A field rover's hull has rectangular service windows in its side walls. Two of them have no equipment yet and must be closed, but stay easy to reopen. This part closes one window.

- Window: 136 × 68 mm in a flat 3 mm wall. Its centre is the datum.
- Four M4 nuts are fixed behind the wall at ±76 mm across and ±41 mm up; they stand 2 mm proud inside.
- A clamping frame lies over the part: 170 × 100 mm outside, 142 × 74 mm opening, 8 mm thick, held by M4 × 16 screws.
- The screws must fill their nuts, which leaves 3 mm for this part.
- A hand may lean on the middle with 100 N; it should give less than 0.5 mm.
- Sun, dust and washing down.
- Two a year.

The frame does the clamping, so the panel can be a plain flat sheet. I match the frame's 170 × 100 mm outline, which laps the window by 17 mm at the ends and 16 mm above and below. Corners of 8 mm radius leave nothing sharp.

Aluminium 5052 sheet, laser-cut, deburred and powder coated, stands sun and washing and needs no tooling for two pieces. At 2 mm thick, 100 N in the middle of the 136 × 68 mm window bends it about 0.15 mm. That also leaves 1 mm of the screws' length in hand.

Bare sheet on the flat wall would let dust and washing water creep in between them, so the panel is bedded on liquid gasket: a 2 mm bead of neutral-cure silicone on its back, unbroken round the window and inside the screw holes. The frame squeezes it to a thin film, so the panel still bears firmly on the wall and the 1 mm stays in hand. The wall is wiped with a little grease first, so that the silicone holds to the panel alone and comes away with it. Medium thread locker on the screws shuts the way through their nuts, and still lets them out with a hand key.

Four 4.5 mm holes pass the M4 screws with room for the nuts' tolerance. When equipment comes, the panel is unscrewed and another with cut-outs takes its place.

The part in build123d (millimetres):

```python
"""Blank panel. It is bedded on liquid gasket."""

from build123d import *

BOTH = (1, -1)


def corners(a, b):
    return [(i * a, j * b) for i in BOTH for j in BOTH]


CLEAR = {2: 2.4, 2.5: 2.9, 3: 3.4, 4: 4.5, 5: 5.5, 6: 6.6, 8: 9, 10: 11}
PANEL_W = 170
PANEL_H = 100
PANEL_T = 2
PANEL_SCREWS = corners(76, 41)


def plate(length, width, radius=0, drilled=None, plane=Plane.XY):
    """A rectangular blank with its holes: {diameter: spots}."""
    with BuildSketch(plane) as sketch:
        RectangleRounded(length, width, radius) if radius else Rectangle(length, width)
        pierce(drilled or {})
    return sketch.sketch


def pierce(drilled):
    for diameter, spots in drilled.items():
        with Locations(*spots):
            Circle(diameter / 2, mode=Mode.SUBTRACT)


def side_panel(drilled=None, radius=8):
    return plate(PANEL_W, PANEL_H, radius, {CLEAR[4]: PANEL_SCREWS, **(drilled or {})})


with BuildPart() as part:
    extrude(side_panel(), PANEL_T)

result = part.part
```
